- Plain bearing for the rotor tube of a small flying toy. Two are used, one at each end of a nylon neck.
- Tube: hard stainless steel, 2 mm outside, 3,400 rpm at most.
- Neck: 4.36 mm outside at its thinner end. It must keep at least 0.4 mm of wall round the bearing.
- The lower bearing also takes the lift, up to 0.37 N, from a nylon gear that turns against its end face; the gear's hole is chamfered to 2.3 mm there. A nylon sleeve, 3 mm across, turns above the upper one.
- The two may take up to 3 mm of the neck's length each.
- Lightly greased once, never serviced.
- One million a year, pressed in by machine.

Steel and nylon both run against this part, so it is acetal, which is slippery on both. The bore is 2.1 mm, 0.1 mm over the tube. The outside is 3.5 mm, which leaves just over 0.4 mm of neck, and the length is 2.5 mm.

The end face takes the lift on a ring from 2.3 to 3.2 mm, or 3.9 mm². That is 0.37 / 3.9 = 0.09 MPa at a mean 0.49 m/s, a light duty for greased acetal.

One end has a chamfer 0.3 mm long, which leads it into its seat; the other has 0.15 mm. The same piece serves both places, turned over. It is gated on its side, near the end that goes in last, and trimmed flush, because a gate mark on an end would rub on the gear or the sleeve.

CAD program (build123d, mm):

```python
"""Bush. Each goes into its seat with the longer chamfer first, and the gated end last."""

from build123d import *

LEAD_IN = 0.3
PLAY = 0.1  # on the diameter, steel in moulded holes
BUSH_D, BUSH_L, BUSH_CHAMFER = 3.5, 2.5, 0.15
OUTER_D = 2

r, face_r = BUSH_D / 2, BUSH_D / 2 - BUSH_CHAMFER
with BuildPart() as bush:
    with BuildSketch(Plane.XZ):
        Polygon((0, 0), (face_r, 0), (r, BUSH_CHAMFER), (r, BUSH_L - LEAD_IN), (face_r, BUSH_L), (0, BUSH_L), align=None)
    revolve(axis=Axis.Z)
    Hole((OUTER_D + PLAY) / 2)

result = bush.part
```
